A gloved operator locks each arm of a folding drone by turning one part, without tools. Positions run outward from the hinge pivot, in mm.

- The raised joint is a 48 mm round in two pieces, a roof and an underside. It has a 52 x 6 mm, 60 degree thread of three turns from 38 to 56, then tapers from 48 at 67 to 44.6 at 76, where it ends. Inward of 20 the hinge body is wider, and the part can't pass over it.
- The part must hold the two pieces together and take up play as they wear.
- Unlocked, it waits on the 40 mm arm tube, between the joint's end and a hose clip at 148.
- Thrust closes the joint. A hard landing tries to open it with 25 N m.
- Expect dust, mud and spray.
- Six per aircraft, 1,800 a year.

A threaded sleeve wraps the whole joint, so no hook or pin carries the load. The landing moment acts about 50 mm from the pivot, so the pieces part with some 500 N. The sleeve's two sides carry that at a mean of about 1.2 MPa. Glass-filled nylon is ample, and it is light to leave on the arm.

I mould the blank and cut the inside on a lathe, because the thread and the relief behind it are undercuts. The thread has 0.3 mm of radial clearance for dirt. Past it, a cone matches the joint's taper and squeezes both pieces onto the tube. The floor still has 1.3 mm to go when the cone seats, and that is the reserve for wear.

The sleeve is 56 mm long, so it parks in the 72 mm available. Outside it is 58 mm across, with rims of 60 to 61 mm and four groups of eleven flutes for gloves.

The part in CadQuery (millimetres):

```python
"""Lock sleeve. X runs outward from its mouth, which lies 23 from the hinge pivot when locked.

The nose is the joint's round; NOSE_TAPER, NOSE_END and THREAD_FROM count from the pivot.
"""

import math
import cadquery as cq

NOSE_TAPER = 67
NOSE_END = 76
NOSE_D = 48
NOSE_TIP_D = 44.6
THREAD_PITCH = 6
THREAD_FROM = 38
SLEEVE_D = 58
SLEEVE_RIM = 61
SLEEVE_RING = 47.5
SLEEVE_L = 56
SLEEVE_LIP = 41
SLEEVE_SEAT, SLEEVE_DEPTH = 53, 54.5  # the cone squeezes the nose before the floor meets it
SLEEVE_BORE, SLEEVE_RELIEF, SLEEVE_THREAD, GROOVE_D, GROOVE_ROOT = 48.6, 53, (4, 35, 44), 52.6, 1.6
FLUTE_GROUPS, FLUTES, FLUTE_STEP, FLUTE_H = 4, 11, 5.5, 0.9


def tan(angle):
    return math.tan(math.radians(angle))


SLEEVE_LOCKED = NOSE_END - SLEEVE_SEAT


def turn(profile):
    """Revolves (x, radius) about X."""
    return cq.Workplane("XZ").polyline(profile).close().revolve(360, (0, 0, 0), (1, 0, 0))


def helix(start, turns, outer, land, inner):
    """A 60 degree thread about X with a flat of width land at its outer diameter, half a turn to a solid."""
    flank = (outer - inner) / 2 * tan(30)
    ridge = cq.Wire.makePolygon(
        [
            cq.Vector(inner / 2, 0, -land / 2 - flank),
            cq.Vector(outer / 2, 0, -land / 2),
            cq.Vector(outer / 2, 0, land / 2),
            cq.Vector(inner / 2, 0, land / 2 + flank),
        ],
        close=True,
    )
    path = cq.Wire.makeHelix(THREAD_PITCH, THREAD_PITCH / 2, outer / 2)
    half = cq.Solid.sweep(ridge, [], path, True, True)
    along_x = cq.Location(cq.Vector(0, 0, 0), cq.Vector(0, 1, 0), 90)
    return [
        half.moved(along_x * cq.Location(cq.Vector(0, 0, start + i * THREAD_PITCH / 2), cq.Vector(0, 0, 1), 90 + 180 * i))
        for i in range(round(2 * turns))
    ]


def sleeve_blank():
    body, rim = SLEEVE_D / 2, SLEEVE_RIM / 2
    blank = turn([(0, 0), (0, rim - 0.6), (0.6, rim), (2.4, rim), (3.4, body), (SLEEVE_RING - 1.6, body), (SLEEVE_RING - 1, rim - 0.4), (SLEEVE_RING, rim - 0.4),
                  (SLEEVE_RING + 1, body - 0.6), (SLEEVE_L, SLEEVE_LIP / 2 + 4), (SLEEVE_L, 0)])
    flute = (
        cq.Workplane("YZ")
        .workplane(offset=2)
        .polyline([(-1.4, body - 0.3), (1.4, body - 0.3), (0.2, body + FLUTE_H), (-0.2, body + FLUTE_H)])
        .close()
        .extrude(SLEEVE_RING - 2.6)
    )
    flutes = cq.Workplane("YZ")
    for group in range(FLUTE_GROUPS):
        for i in range(FLUTES):
            angle = 360 / FLUTE_GROUPS * group + FLUTE_STEP * (i - FLUTES // 2)
            flutes.add(flute.rotate((0, 0, 0), (1, 0, 0), angle))
    return blank.union(flutes)


def cone_radius(depth):
    """The sleeve's seat, which matches the taper of the nose."""
    return NOSE_TIP_D / 2 + 0.04 + (SLEEVE_SEAT - depth) * (NOSE_D - NOSE_TIP_D) / 2 / (NOSE_END - NOSE_TAPER)


SLEEVE_INSIDE = [(0, SLEEVE_RELIEF / 2), (SLEEVE_THREAD[0] - 2, SLEEVE_RELIEF / 2), (SLEEVE_THREAD[0], SLEEVE_BORE / 2), (SLEEVE_THREAD[1], SLEEVE_BORE / 2),
                 (SLEEVE_THREAD[1], SLEEVE_RELIEF / 2), (SLEEVE_THREAD[2], SLEEVE_RELIEF / 2), (SLEEVE_THREAD[2], cone_radius(SLEEVE_THREAD[2])),
                 (SLEEVE_DEPTH, cone_radius(SLEEVE_DEPTH)), (SLEEVE_DEPTH, SLEEVE_LIP / 2), (SLEEVE_L, SLEEVE_LIP / 2)]
GROOVE_FROM = (THREAD_FROM - SLEEVE_LOCKED) % THREAD_PITCH - THREAD_PITCH

sleeve = sleeve_blank().cut(turn([(0, 0), *SLEEVE_INSIDE, (SLEEVE_L, 0)]))
for piece in helix(GROOVE_FROM, 7.5, GROOVE_D, GROOVE_ROOT, SLEEVE_BORE - 1):
    sleeve = sleeve.cut(piece)

result = sleeve
```
